Columns for liquid chromatography are stored wet, and each port needs a reusable closure. Depths are from the port's outer face.

1. Port: steel, 10-32 UNF thread (4.83 x 0.794 mm) to 5.5 mm deep, with a small countersink at the mouth. A 40 degree cone follows, from 4.0 mm across at 5.5 mm deep to 1.65 mm at 8.7 mm.
2. Seal on that cone without marking it, since capillary fittings seal there later.
3. Worked by dry or wet fingers, at 0.3 N m or less. No tool.
4. It must seal before any other face lands.
5. It may stand out of the port by 19 mm at most.
6. Liquid: acetonitrile and water, free of acid, at no pressure, 5 to 60 °C.
7. The yearly need is 40,000.

Acetal is softer than the steel cone, stands the storage liquid, and at 40,000 a year repays a mould.

The stem ends in a 40 degree tip, 3.8 mm down to 2 mm across. It is 0.02 mm oversize on the radius when the grip is still 0.5 mm off the port's face, so the cone always seals first. That squeeze is taken up in 0.02 / tan 20° = 0.055 mm, the last 25 degrees of turn.

The grip is 9 mm across and 8.5 mm long, with 40 fine ribs 0.08 mm deep. A 5 mm core from the top leaves about 2 mm of wall. The stem stays solid for strength, which sets the cooling time, and has a 0.4 mm fillet under the grip.

Sealing takes an estimated 0.25 N m, to be tested. If all of it reached the 3.8 mm neck, shear would be 16 x 250 / (π x 3.8³) = 23 MPa, about 0.6 of yield. A tool could shear the stem.

The model, in CadQuery:

```python
"""Plug. The grip's underside at the origin; the stem, a 10-32 fitting, points down."""

from math import cos, radians, sin, tan
import cadquery as cq

PORT_D = 4.83
PORT_L = 5
PORT_LEAD = 0.5
CONE_D = 4
CONE_ANGLE = 40
CONE_SLOPE = tan(radians(CONE_ANGLE / 2))
GRIP_D, GRIP_L, GRIP_CHAMFER, DRAFT = 9, 8.5, 0.5, 0.5
RIBS, RIB_DEPTH = 40, 0.08  # fine straight knurl
GRIP_GAP = 0.5  # the tip seals before the grip lands
CORE_D, CORE_Z = 5, 2  # the grip is cored for an even wall; the stem is solid
STEM_L, ROOT_R, NECK_D, TIP_D, TIP_SQUEEZE = 5.5, 0.4, 3.8, 2, 0.02
CONE_Z = GRIP_GAP + PORT_LEAD + PORT_L
TIP_L = CONE_Z + (CONE_D + 2 * TIP_SQUEEZE - TIP_D) / 2 / CONE_SLOPE
NECK_L = TIP_L - (NECK_D - TIP_D) / 2 / CONE_SLOPE


def turned(*points):
    """Solid turned about Z from (diameter, z) corners."""
    return cq.Workplane("XZ").polyline([(d / 2, z) for d, z in points]).close().revolve(360, (0, 0), (0, 1))


def knurl(k):
    """Corner k of the knurled outline."""
    r, a = GRIP_D / 2 - RIB_DEPTH * (k % 2), radians(180 * k / RIBS)
    return r * cos(a), r * sin(a)


lean = 2 * tan(radians(2 * DRAFT))
plug = (
    cq.Workplane("XY")
    .polyline([knurl(k) for k in range(2 * RIBS)])
    .close()
    .extrude(GRIP_L, taper=DRAFT)
    .cut(turned((GRIP_D, GRIP_L - GRIP_CHAMFER), (GRIP_D, GRIP_L), (GRIP_D - 2 * GRIP_CHAMFER, GRIP_L)))
    .union(turned((0, 0), (PORT_D, 0), (PORT_D, (PORT_D - NECK_D) / 2 - STEM_L), (NECK_D, -STEM_L), (NECK_D, -NECK_L),
                  (TIP_D, -TIP_L), (0, -TIP_L)))
    .edges("%CIRCLE")
    .filter(lambda e: abs(e.Center().z) < 0.01)
    .fillet(ROOT_R)
    .cut(turned((0, GRIP_L), (CORE_D, GRIP_L), (CORE_D - lean * (GRIP_L - CORE_Z), CORE_Z), (0, CORE_Z)))
)

result = plug
```
